A drone's folding arm is locked by hand, in gloves, by a ring that pulls its two halves together. Please design that ring; 1,800 are needed a year.

Take the joint's plane as zero, outward positive. The inner half is 47 mm across from -20 mm to the joint and 44 mm behind that, so it offers a shoulder at -20 mm. An O-ring at -13.5 mm stands 0.6 mm proud of the 47 mm surface and should drag on your part. The outer half has a male trapezoidal thread, 51 x 4 mm, from 11 to 24 mm.

Unlocked, the ring stays on the inner half and slides back 39 mm. A hose passes 34 mm from the arm's axis. At full thrust the joint bends with 60 N m and tips about the edge of its 47 mm face. Expect grit, sun and spray chemicals.

Tipping about the face's edge, 60 N m asks for 60 / 0.0235 = 2.6 kN of even pull to keep the face shut. A union nut pulls all round the joint, whichever way the arm bends, but a hand can't tighten it that far. With friction of 0.2 at thread and lip, each kN takes about 10 N m. A gloved hand gives some 8 N m, so 0.8 kN, and the face starts to open slightly at about 18 N m. From there the ring holds the halves as a strap, and pulls hardest opposite the edge. Even with no tightening left, that side carries no more at 60 N m than 2 x 60 / (1.5 x 0.0235) = 3.4 kN all round would give it.

A lip 6 mm long bears behind the shoulder. The contact ring, from 44.4 to 47 mm, has 187 mm², so it sees about 14 MPa at 2.6 kN, and up to 18 MPa on the side that opens. The thinnest wall, 2.4 mm at the thread's relief, sees about 6 MPa at 2.6 kN, and up to 8 MPa on the side that opens. Glass-filled nylon carries both, doesn't corrode, and runs on anodised aluminium without seizing. It may creep, so the crew retightens it at each opening.

The sleeve is moulded with a plain, slightly tapered bore, and the thread is cut on a lathe, so the mould needs no unscrewing core. A 6 mm relief behind the thread lets the tool run out.

Sixteen ribs and a 62 mm front rim give a gloved hand its grip, and clear the hose.

The model, in build123d:

```python
"""Lock sleeve. A union nut: its lip bears behind the shoulder of the inner half (the root), and its thread draws the outer half against it."""

import math
from build123d import *

FOLD_D = 47
ROOT_D = 44
ROOT_FLANGE = 20
THREAD_PITCH = 4
THREAD_ANGLE = 30
THREAD_FROM = 11
NUT_GROOVE = (25.75, 1.8, 8.2)
SLEEVE_D = 57
SLEEVE_BACK = 26
SLEEVE_FRONT = 23
SLEEVE_RIBS = 16
SLEEVE_RIM, SLEEVE_RIM_W = 62, 4
DOWN = (Align.CENTER, Align.CENTER, Align.MAX)


def turned(points):
    """The solid of revolution about z of a profile of (radius, z)."""
    with BuildPart(mode=Mode.PRIVATE) as p:
        with BuildSketch(Plane.XZ) as profile:
            Polygon(*points, align=None)
        revolve(profile.sketch, Axis.Z)
    return p.part


def thread_groove(root, width, start, open_r, pitch=THREAD_PITCH, turns=5):
    """The turns of a trapezoidal groove, from its root out to that radius."""
    wide = width + 2 * abs(open_r - root) * math.tan(math.radians(THREAD_ANGLE / 2))
    with BuildPart(mode=Mode.PRIVATE) as p:
        with BuildLine() as path:
            Helix(pitch, pitch, root)
        with BuildSketch(Plane.XZ) as groove:
            Polygon(*sorted([(root, -width / 2), (open_r, -wide / 2)]), *sorted([(root, width / 2), (open_r, wide / 2)], reverse=True),
                    align=None)
        sweep(groove.sketch, path.wire(), is_frenet=True)
    return [Pos(0, 0, start + i * pitch) * p.part for i in range(turns)]


SLEEVE_INSIDE = [(ROOT_D / 2 + 0.3, -SLEEVE_BACK), (ROOT_D / 2 + 0.2, -ROOT_FLANGE), (FOLD_D / 2 + 0.15, -ROOT_FLANGE),
                 (FOLD_D / 2 + 0.55, SLEEVE_FRONT - 1), (FOLD_D / 2 + 1.5, SLEEVE_FRONT)]
SLEEVE_RELIEF = 6


def sleeve_moulding():
    r = SLEEVE_D / 2
    with BuildPart(mode=Mode.PRIVATE) as p:
        add(turned([(r - 2.5, -SLEEVE_BACK), (r - 0.7, 3 - SLEEVE_BACK), (r, SLEEVE_FRONT - SLEEVE_RIM_W),
                    (SLEEVE_RIM / 2 - 0.1, SLEEVE_FRONT - SLEEVE_RIM_W), (SLEEVE_RIM / 2, SLEEVE_FRONT), *SLEEVE_INSIDE[::-1]]))
        with BuildPart(mode=Mode.PRIVATE) as rib:
            for z, x, size in ((5 - SLEEVE_BACK, r - 1, 1.2), (SLEEVE_FRONT, r - 0.7, 1.9)):
                with BuildSketch(Plane.XY.offset(z)):
                    with Locations((x, 0)):
                        Circle(size)
            loft()
        with PolarLocations(0, SLEEVE_RIBS):
            add(rib.part)
    return p.part


with BuildPart() as p:
    add(sleeve_moulding())
    with Locations((0, 0, THREAD_FROM - 1)):
        Cylinder(NUT_GROOVE[0] + 0.15, SLEEVE_RELIEF, align=DOWN, mode=Mode.SUBTRACT)
    for turn in thread_groove(*NUT_GROOVE, FOLD_D / 2):
        add(turn, mode=Mode.SUBTRACT)

result = p.part
```
